First gear of a small toy gearmotor, on the shaft of a brushed motor. It drives a nylon crown gear at right angles and is never taken off again.

Datum: the motor's front face, on the shaft's axis.
- Shaft: plain steel, 2 mm, ending 9.4 mm ahead. The motor's nose takes the first 1.7 mm.
- Crown gear: 25 teeth, module 0.5, 20 degrees, to turn 2.5 times slower. Its axis crosses 13.5 mm ahead. Its teeth lie 6.4 to 7.4 mm ahead, with their roots 3.3 mm from the shaft's axis.
- A second gear on the crown's axis leaves no room beyond 10 mm.
- Up to 6,000 rpm; 1.5 N mm at the current limit, 2.5 N mm at stall.
- Greased, in a closed case.
- The toolmaker holds 0.1 mm without extra trimming.

The line fits 40,000 a year.

A ratio of 2.5 against 25 teeth means 10 teeth. So few leave a thin foot, so the profile is shifted outward by 0.3 module. The tips then reach 3.15 mm from the axis and clear the crown's roots by 0.15 mm.

Acetal runs well against nylon and moulds to fine teeth. The gear is 5 mm long. Pressed on to just short of the shaft's end, it covers the crown's 1 mm of tooth with over 1.5 mm to spare on each side, and stops short of the second gear.

A plain press bore would be loose or split if the tool were 0.1 mm out, since only about 1 mm of wall lies under the teeth. The bore is therefore 2.1 mm, with four ribs 0.25 mm wide that each bite 0.1 mm into the fit. They give way locally. A tapered mouth, 0.6 mm deep, guides the shaft in.

CAD program (build123d, mm):

```python
"""Pinion. Z runs along the shaft, away from the motor; z = 0 is the end with the mouth, 4.1 mm ahead of the motor's front face."""

import math
from build123d import *

SEAT_PLAY = 0.1  # of the bore round the shaft, between the ribs
STANDING = (Align.CENTER, Align.CENTER, Align.MIN)
MODULE = 0.5
PRESSURE_ANGLE = 20
SHIFT = 0.3
BACKLASH = 0.1
MOTOR_TEETH = 10
PINION_LENGTH = 5
PINION_RIB = (0.25, 0.1)  # width and bite of the four ribs in its bore; it is pressed on once, for good
PINION_MOUTH = 0.8  # height of the cone that cuts the mouth; it meets the ribs' crests at 0.6
MOTOR_SHAFT = (2, 9.4, 38)  # diameter, ahead of the can, in all
SIDES = (1, -1)  # the two flanks of a tooth


def polar(radius, degrees):
    return radius * math.cos(math.radians(degrees)), radius * math.sin(math.radians(degrees))


def involute(angle):
    return math.tan(angle) - angle


def tooth_angle(module, teeth, shift, radius):
    """Half the angle that a tooth spans at this radius, in radians."""
    pressure, pitch = math.radians(PRESSURE_ANGLE), module * teeth / 2
    thickness = module * (math.pi / 2 + 2 * shift * math.tan(pressure)) - BACKLASH / 2
    return thickness / 2 / pitch + involute(pressure) - involute(math.acos(min(1, pitch * math.cos(pressure) / radius)))


def gear_outline(module, teeth, shift=0, turn=0, level=0):
    """Involute spur teeth, the first one at the angle turn."""
    pitch = module * teeth / 2
    root, tip = pitch - (1.25 - shift) * module, pitch + (1 + shift) * module
    foot = max(root, pitch * math.cos(math.radians(PRESSURE_ANGLE)))
    flank = [(r, math.degrees(tooth_angle(module, teeth, shift, r))) for r in (foot, (foot + tip) / 2, tip)]
    rise, fall = ([polar(r, side * a) for r, a in flank] for side in SIDES)
    with BuildSketch() as tooth:
        with BuildLine():
            ThreePointArc(*rise)
            Line(rise[-1], fall[-1])
            ThreePointArc(*fall)
            Polyline(fall[0], polar(root - module / 2, -flank[0][1]), polar(root - module / 2, flank[0][1]), rise[0])
        make_face()
    with BuildSketch(Plane.XY.offset(level)) as outline:
        Circle(root)
        with PolarLocations(0, teeth, turn):
            add(tooth.sketch)
    return outline.sketch


with BuildPart() as part:
    extrude(gear_outline(MODULE, MOTOR_TEETH, SHIFT), PINION_LENGTH)
    with BuildSketch():
        Circle((MOTOR_SHAFT[0] + SEAT_PLAY) / 2)
        with PolarLocations(MOTOR_SHAFT[0] / 2, 4, 45):
            Rectangle(MOTOR_SHAFT[0] / 2, PINION_RIB[0], mode=Mode.SUBTRACT)
        Circle(MOTOR_SHAFT[0] / 2 - PINION_RIB[1])
    extrude(amount=PINION_LENGTH, mode=Mode.SUBTRACT)
    Cone(MOTOR_SHAFT[0] / 2 + 2 * PINION_RIB[1], MOTOR_SHAFT[0] / 2 - 2 * PINION_RIB[1], PINION_MOUTH, align=STANDING, mode=Mode.SUBTRACT)

result = part.part
```
